Two angular contact bearings, 22 mm outside, sit in a housing and must be clamped by their outer rings against up to 269 N of thrust from a ball screw. Taking the exposed bearing face as x 0, the housing has a 23 mm bore there and an M24 x 1 thread from x 0.5 to 6.5, with a radial M3 locking screw at x 3.5; the bearing's outer ring offers a flat from 18.5 mm diameter outward. Inside turns a lock nut, 15 mm across and 5.3 long, and from x 7 a 20 mm coupling hub, so the part is put in and tightened from that side before the shaft is there, at 1,200 a year.

Room is short in every direction, which settles most sizes. The ring is 6.5 mm long and so stays 0.5 mm clear of the coupling hub. Its 17 mm bore leaves 1 mm round the lock nut.

A plain nose, 21.5 mm across and 2 mm long, passes the 23 mm bore and presses only on the outer ring. After its chamfer it bears between 18.5 and 20.5 mm diameter, about 61 mm², so 269 N gives 4.4 MPa.

The middle has to stay open for shaft and nut, which leaves no place for a hexagon. Two crossed cuts in the end face, 3 mm wide and 1.5 deep, make four slots for a tube key.

Nose, bore and thread are turned in one chucking from free-cutting steel, so that the nose runs square to the thread and clamps evenly. The ring is then blackened.

CAD program (CadQuery, mm):

```python
"""Bearing ring. Clamps the outer rings of the fixed bearings; a slotted tube key turns it.

The brief's x is z here: the nose meets the bearing at z 0, and the slots are at the far end.
"""

import cadquery as cq

LEAD_IN = 0.5
RING_D = 24
RING_L = 6.5
RING_BORE = 17
NOSE_D, NOSE_L, RING_CHAMFER = 21.5, 2, 0.7
RING_SLOT_W, RING_SLOT_DEEP = 3, 1.5

inner, nose, outer = RING_BORE / 2, NOSE_D / 2, RING_D / 2
ring = (
    cq.Workplane("XZ")
    .polyline([(inner, 0), (nose - LEAD_IN, 0), (nose, LEAD_IN), (nose, NOSE_L), (outer - RING_CHAMFER, NOSE_L), (outer, NOSE_L + RING_CHAMFER),
               (outer, RING_L), (inner, RING_L)])
    .close()
    .revolve(360, (0, 0, 0), (0, 1, 0))
)

top = cq.Workplane("XY", origin=(0, 0, RING_L))
result = (
    ring
    .cut(top.rect(RING_D, RING_SLOT_W).extrude(-RING_SLOT_DEEP))
    .cut(top.rect(RING_SLOT_W, RING_D).extrude(-RING_SLOT_DEEP))
)
```
